- Leads a 2 mm steel rope into a balancer's housing from below, and stops the rope's end fitting if it comes loose.
- Datum: the housing's underside, z = 0, on the guide's own axis.
- Housing: bore 18 mm, open upward to at least z = 30 on the axis. The tip of an M4 screw stands at z = 11, 7.5 mm from the axis, and must keep the guide from falling out.
- Rubber sleeve under the housing: 18 inside, 24 outside, 8 long. The guide must press it from below, by up to 4 mm.
- Rope: up to 41 N in use, at times pulling sideways. It is threaded through before its end fitting is swaged on.
- End fitting: 5 mm across, screwed to an arm that travels 481 mm up and down. If it slips with the arm up, 48 mm below the guide, it strikes upward with 2 J, or about 1.4 kN. With the arm down it strikes with 21 J.
- 150 a year.

The guide has to slide, let steel rope rub on it, and stop a blow. Acetal does the first two without grease, and the shape turns from bar.

The shank is 17.8 mm in the 18 mm bore. A 24 mm flange below it covers the rubber sleeve. A waist of 14.4 mm from z = 3 to 13 clears the screw's tip by 0.3 mm. The collar above hangs on the screw, and the guide can rise 6 mm, more than the rubber's 4.

The throat is 2.6 mm, so the rope passes and the 5 mm fitting does not. Its mouth has a radius of 3 mm, over which the rope bends when it pulls sideways. Above, an 11 mm bore leaves the rope free.

The weak spot is the blow itself. On the ring between 5 and 2.6 mm, 1.4 kN is 98 MPa, which dents acetal. A guide that has caught a fitting is replaced.

The guide as drawn stops only a fitting that slips with the arm up. With the arm down, some 40 N over 0.53 m give 21 J, ten times what the rubber takes in its 4 mm, and the guide or the rope may break. So the fitting's screw must go in with threadlocker, and come out only with the arm at the bottom and the balancer's drum locked. Higher up, the arm would fall once the rope is off.

The model, in build123d:

```python
"""Rope guide. Slides in the housing's floor. It is threaded on the rope, with its rubber sleeve, before the end fitting is swaged on."""

from math import cos, radians, sin, tan
from build123d import *

LEAD_IN = 0.5
DRILL_POINT = tan(radians(31))  # height of a 118 degree point over its radius
GUIDE_SEAT = 18
GUIDE_PLAY = 0.2
ROPE_BUFFER = (GUIDE_SEAT, 24, 8)  # the rubber sleeve: takes 2 J, an end fitting that slips with the arm up, in 4 mm at 1.4 kN
THROAT_D, GUIDE_MOUTH, THROAT_BACK, GUIDE_BORE = 2.6, 3, 20, 11  # the mouth's radius runs on 20 degrees past the throat
GUIDE_FLANGE_T, GUIDE_EDGE, GUIDE_TOP, GUIDE_WAIST, GUIDE_WAIST_D = 2.5, 2, 16, (3, 13), 14.4
GUIDE_FACE = -ROPE_BUFFER[2] - GUIDE_FLANGE_T
THROAT_Z = GUIDE_FACE + GUIDE_MOUTH


def polar(r, angle):
    return r * cos(radians(angle)), r * sin(radians(angle))


THROAT_CENTRE = THROAT_D / 2 + GUIDE_MOUTH  # of the mouth's arc
THROAT_END = (THROAT_CENTRE - polar(GUIDE_MOUTH, THROAT_BACK)[0], THROAT_Z + polar(GUIDE_MOUTH, THROAT_BACK)[1])
GUIDE_BORE_END = THROAT_END[1] + (GUIDE_BORE / 2 - THROAT_END[0]) * DRILL_POINT

r, waist, bore, flange, c = (GUIDE_SEAT - GUIDE_PLAY) / 2, GUIDE_WAIST_D / 2, GUIDE_BORE / 2, ROPE_BUFFER[1] / 2, LEAD_IN
low, high = GUIDE_WAIST
with BuildPart() as guide:
    with BuildSketch(Plane.XZ):
        with BuildLine():
            Polyline((THROAT_CENTRE, GUIDE_FACE), (flange - GUIDE_EDGE, GUIDE_FACE), (flange, GUIDE_FACE + GUIDE_EDGE), (flange, -ROPE_BUFFER[2]),
                     (r, -ROPE_BUFFER[2]), (r, low), (waist, low), (waist, high), (r, high), (r, GUIDE_TOP - c), (r - c, GUIDE_TOP),
                     (bore, GUIDE_TOP), (bore, GUIDE_BORE_END), THROAT_END)
            ThreePointArc(THROAT_END, (THROAT_D / 2, THROAT_Z), (THROAT_CENTRE, GUIDE_FACE))
        make_face()
    revolve(axis=Axis.Z)

result = guide.part
```
